A hollow shaft is wanted for the motor of a robot's wrist joint. It drives a strain wave gear at the front and carries a brake disc at the rear. z runs from its front end, in mm.

- 0 to 10: wave generator, bore 23 with two flats 21.8 apart, bonded on.
- 12.5 to 19.5: ball bearing 25 × 37 × 7, which locates the shaft.
- 23.5 to 45.5: magnet ring, bore 40.
- 52.5 to 59.5: ball bearing 20 × 32 × 7, pushed forward by a spring.
- 65.5 to 90: brake disc and encoder ring, bore 19 with flats 17.8 apart. The encoder ring is bonded on.
- A cable tube, Ø14, passes through and turns at the wrist's slow speed. A 14 × 20 × 3 seal between the two sits in the front end.
- Motor peak 3.5 N m, brake 1.4 N m, 4800 rpm.
- Grease at the front. 600 a year.

The bores of the neighbours step down to both sides of the magnet ring, so the shaft can be turned from bar and loaded from its ends. C45 grinds well and is strong enough for thin walls.

A 15 mm bore leaves 0.5 mm all round the cable tube. A Ø20 pocket, 3 mm deep, takes the seal. Beside the front flats this leaves only 0.8 mm of wall, the thinnest place; 3.5 N m puts about 6 MPa of shear there.

The bearing journals are ground to 25.012 and 20.012 mm for a light press fit. A Ø28 shoulder stops the front bearing, and a Ø45 collar stops the magnet ring, which is bonded on its Ø39.96 seat.

Both pairs of flats are milled 0.2 mm narrower than the bores' flats. The round lands then do the centring, and the flats only drive. Blackening protects the rest from rust.

CAD program (CadQuery, mm):

```python
"""Small rotor shaft. z runs from the joint housing's output end, so the shaft's front end, the brief's zero, lies at z = 57.8."""

import cadquery as cq

FIT = 0.04  # play of a pilot
ENCODER_T = 4

gear_width = 10
motor_stack, rotor_bore, end_winding = 18, 40, 5
front_bearing = (25, 37, 7)  # rotor bearings: bore, diameter, width
bearing = (20, 32, 7)
shaft_bore = 15
brake_length = 20
tube_seal = (20, 3)  # diameter, width

spline_z = 57.8
back_z = spline_z + gear_width
floor_z = back_z + 2.5 + front_bearing[2]
stack_z = floor_z + 1 + end_winding
stack_end = stack_z + motor_stack
can_end = stack_end + end_winding + 6
bearing_z = can_end - 2
shield_end = bearing_z + bearing[2] + 5
brake_end = shield_end + brake_length
disc_end = brake_end + 1.5  # of the brake disc's hub
shaft_end = disc_end + ENCODER_T
tail_d = bearing[0] - 1  # the rotor shaft behind its bearing
nose_d = front_bearing[0] - 2  # the rotor shaft in the wave generator

FLAT, FLAT_PLAY = 0.6, 0.2  # depth of the two flats in the bores on a rotor shaft; the shaft is so much narrower across its own


def sliding(d):
    """Radius of a pilot that slides into a bore of d."""
    return (d - FIT) / 2


def eased(points, size):
    """A turned outline (radius, z), anticlockwise, with its square outside corners chamfered."""
    out = []
    for k, p in enumerate(points):
        here = cq.Vector(*p)
        a = (here - cq.Vector(*points[k - 1])).normalized()
        b = (cq.Vector(*points[(k + 1) % len(points)]) - here).normalized()
        corners = [here - a * size, here + b * size] if a.cross(b).z > 0.99 else [here]
        out += [(round(v.x, 3), round(v.y, 3)) for v in corners]
    return out


# Ground bearing seats, 0.012 over the bearing's bore
front, rear = (front_bearing[0] + 0.012) / 2, (bearing[0] + 0.012) / 2
nose, collar, seat, tail, bore = sliding(nose_d), rotor_bore / 2 + 2.5, sliding(rotor_bore), sliding(tail_d), shaft_bore / 2
pocket, deep = tube_seal[0] / 2, spline_z + tube_seal[1]
first, second = front_bearing[0] / 2 + 1.5, bearing[0] / 2 + 1.5

profile = eased([
    (pocket, spline_z), (nose, spline_z), (nose, back_z), (front, back_z), (front, floor_z), (first, floor_z), (first, floor_z + 1.5),
    (collar, floor_z + 1.5), (collar, stack_z - 2), (seat, stack_z - 2), (seat, stack_end + 2), (second, stack_end + 2),
    (second, bearing_z), (rear, bearing_z), (rear, shield_end - 1), (tail, shield_end), (tail, shaft_end),
    (bore, shaft_end), (bore, deep), (pocket, deep),
], 0.3)

result = cq.Workplane("XZ").polyline(profile).close().revolve(360, (0, 0, 0), (0, 1, 0))

# Two pairs of flats: for the wave generator, and for brake disc and encoder ring
for d, low, high in [(nose_d, spline_z, back_z), (tail_d, shield_end + 1, shaft_end)]:
    flats = (
        cq.Workplane("XY", origin=(0, 0, low))
        .rarray(d - 2 * FLAT - FLAT_PLAY + 10, 1, 2, 1)
        .rect(10, d)
        .extrude(high - low)
    )
    result = result.cut(flats)
```
